- Job: in a lever suction cup, pull the centre of a soft pad up from the glass, and let it down 2.5 mm on release.
- Heights are above the glass, cup locked.
- Cross pin: 3 mm, axis at 25.5 mm, free to turn in this part. The lever's fork leaves 9 mm across and 7 mm round the axis.
- Guide in the dome: slot of 10 × 8.5 mm with 2.5 mm corners at 17 mm, opening to 10.25 × 8.75 mm at 9.5 mm.
- Return spring round the stem: 16.5 mm outside, 1.2 mm wire, lower end at 6.9 mm, on a rigid seat; it pushes down with 22 N.
- Pad: moulded round the lower end between 2.5 and 6.9 mm, 28 mm across, with 1.3 mm of cover above and below what it grips.
- Load: 110 N pull in use, 267 N at full vacuum.
- Indoors, -10 to +50 °C; 20,000 a year.

The part is a tension rod with a wide foot, and it needs a cross hole and a soft pad keyed to it. Injection-moulded ABS gives all that in one shot.

The foot is 25 mm across and 1.8 mm thick, which leaves the pad its 1.3 mm of cover. Six 2 mm holes let the soft plastic flow through and lock. A 16.5 mm step rises to the pad's top, so the spring stands on hard plastic.

The stem starts at 10 × 8.5 mm and tapers 0.5° a side, for release from the mould and for play in the guide. A window 4 mm wide cores it, leaving two legs about 3 mm thick that cool evenly. Slides form the window and the pin hole.

The legs' least section is about 41 mm², so full vacuum and the spring give (267 + 22) / 41 = 7 MPa, low for ABS. The pin hole is 3.3 mm, a free fit, and the top is rounded about it to 4.9 mm so that the lever can swing past.

The part in CadQuery (millimetres):

```python
"""Plunger. Origin: under the foot."""

import math

import cadquery as cq

DRAFT = 1
LIFT = 2.5
CROWN_Z = 17
FOOT_D, FOOT_T, FOOT_COVER, SEAT_D = 25, 1.8, 1.3, 16.5  # plunger foot inside the pad
STEM_L, STEM_W, STEM_R = 10, 8.5, 2.5
PIN_D = 3
PIN_PLAY = 0.3
BOSS_R = 6
CAM_H = BOSS_R + LIFT
PIN_Z = CROWN_Z + CAM_H
FOOT_Z = LIFT + FOOT_COVER
SEAT_Z = FOOT_Z + FOOT_T + FOOT_COVER

pin = PIN_Z - FOOT_Z
stem = (
    cq.Workplane("XY")
    .rect(STEM_L, STEM_W)
    .extrude(pin + STEM_L / 2, taper=DRAFT / 2)
    .edges()
    .filter(lambda e: e.Length() > pin)
    .fillet(STEM_R)
)
outline = (
    cq.Workplane("XZ")
    .center(0, pin / 2)
    .rect(STEM_L + 1, pin)
    .extrude(STEM_W, both=True)
    .union(
        cq.Workplane("XZ")
        .center(0, pin)
        .circle(STEM_L / 2 - 0.1)
        .extrude(STEM_W, both=True)
    )
)
plunger = (
    stem.intersect(outline)
    .union(cq.Workplane("XY").circle(FOOT_D / 2).extrude(FOOT_T))
    .union(cq.Workplane("XY").circle(SEAT_D / 2).extrude(SEAT_Z - FOOT_Z))
)

keys = (  # the pad keys through these
    cq.Workplane("XY")
    .polarArray((FOOT_D + SEAT_D) / 4 - 0.3, 0, 360, 6)
    .circle(1)
    .extrude(FOOT_T)
)

core_h = CROWN_Z + 3 - SEAT_Z
flare = STEM_W / 2 * math.tan(math.radians(DRAFT))
coring = (
    cq.Workplane("XZ", origin=(0, 0, (SEAT_Z + CROWN_Z + 4) / 2 - FOOT_Z))
    .rect(4, core_h)
    .workplane(offset=STEM_W / 2)
    .rect(4 + 2 * flare, core_h + 2 * flare)
    .loft(ruled=True)
    .mirror("XZ", union=True)
)

pin_hole = (
    cq.Workplane("XZ")
    .center(0, pin)
    .circle((PIN_D + PIN_PLAY) / 2)
    .extrude(STEM_W / 2, both=True)
)

result = plunger.cut(keys).cut(coring).cut(pin_hole)
```
